Dust must not fall back out when a robot vacuum stops or its dust box is carried to the bin. The box's inlet is an opening of 58 x 14 mm in its front wall; the wall leans inward toward the bottom by 0.6 degrees. Inside, a rib stands 32.8 mm to one side of the inlet's centre, with a 0.8 mm radius where it meets the wall; the floor is 12 mm below the inlet and the lid's seal 18 mm above it. The air stream, driven by at least 3,500 Pa at the blower, has to open the way by itself, and the box is rinsed with water. Needed: 100,000 a year.

A flap that hangs over the inlet from inside needs no spring: air lifts it, and its weight shuts it. The wall's lean helps, because a hanging sheet comes to rest against it.

I cut it from EPDM sheet 0.6 mm thick, which bends as its own hinge and does not mind water. The free part weighs about 0.9 g, so over the inlet's area some 11 Pa balance it. Bending the rubber takes more, but still a small share of the suction.

It is 63 mm wide and 26.5 mm high. That covers the inlet by more than 2 mm at the sides and nearly 3 mm below, and clears the radius at the rib's root by 0.5 mm. The top 6 mm is stuck to the wall, and the bend begins 3.4 mm above the opening, so the glue stays out of the air stream.

The corners have a 3 mm radius, and a steel-rule die cuts the whole outline in one stroke.

The part in build123d (millimetres):

```python
"""Inlet flap. Stuck on above the inlet. The air lifts it, and it falls shut when the blower stops.

Origin: on the floor under the robot's middle; z points up, and y into the dust box (BIN in the names).
The inlet's centre is at x = 0, z = 35.5."""

import math
from build123d import *

WALL = 2
DRAFT = 0.6
LEAN = math.tan(math.radians(DRAFT))
BIN_FRONT = 42
BIN_RIM = 65
FLAP_X = 31.5
FLAP_Z = (25.5, 52)
FLAP_T = 0.6
FLAP = Plane((0, BIN_FRONT + WALL + LEAN * BIN_RIM + FLAP_T, 0), x_dir=(1, 0, 0), z_dir=(0, -1, -LEAN))   # lies on the inside of the bin's front wall


def rect(x0, x1, y0, y1, r=0):
    with BuildSketch() as sketch:
        with Locations(((x0 + x1) / 2, (y0 + y1) / 2)):
            if r:
                RectangleRounded(abs(x1 - x0), abs(y1 - y0), r)
            else:
                Rectangle(abs(x1 - x0), abs(y1 - y0))
    return sketch.sketch


def tapered(sketch, start, end, draft=DRAFT, on=Plane.XY):
    """The sketch, full size at start, extruded to end and narrowing by the draft."""
    solids = extrude(sketch, end - start, dir=(0, 0, 1), mode=Mode.PRIVATE).solids()
    if draft:
        neutral = Plane((0, 0, 0), z_dir=(0, 0, 1 if end > start else -1))
        solids = [s.draft([f for f in s.faces() if abs(f.normal_at().Z) < 0.5], neutral, draft) for s in solids]
    return [s.moved(on.location * Pos(0, 0, start)) for s in solids]


def plate(sketch, start, end, mode=Mode.ADD, on=Plane.XY):
    """A straight extrusion."""
    add(tapered(sketch, start, end, 0, on), mode=mode)


with BuildPart() as flap:
    plate(rect(-FLAP_X, FLAP_X, *FLAP_Z, 3), 0, FLAP_T, on=FLAP)

result = flap.part
```
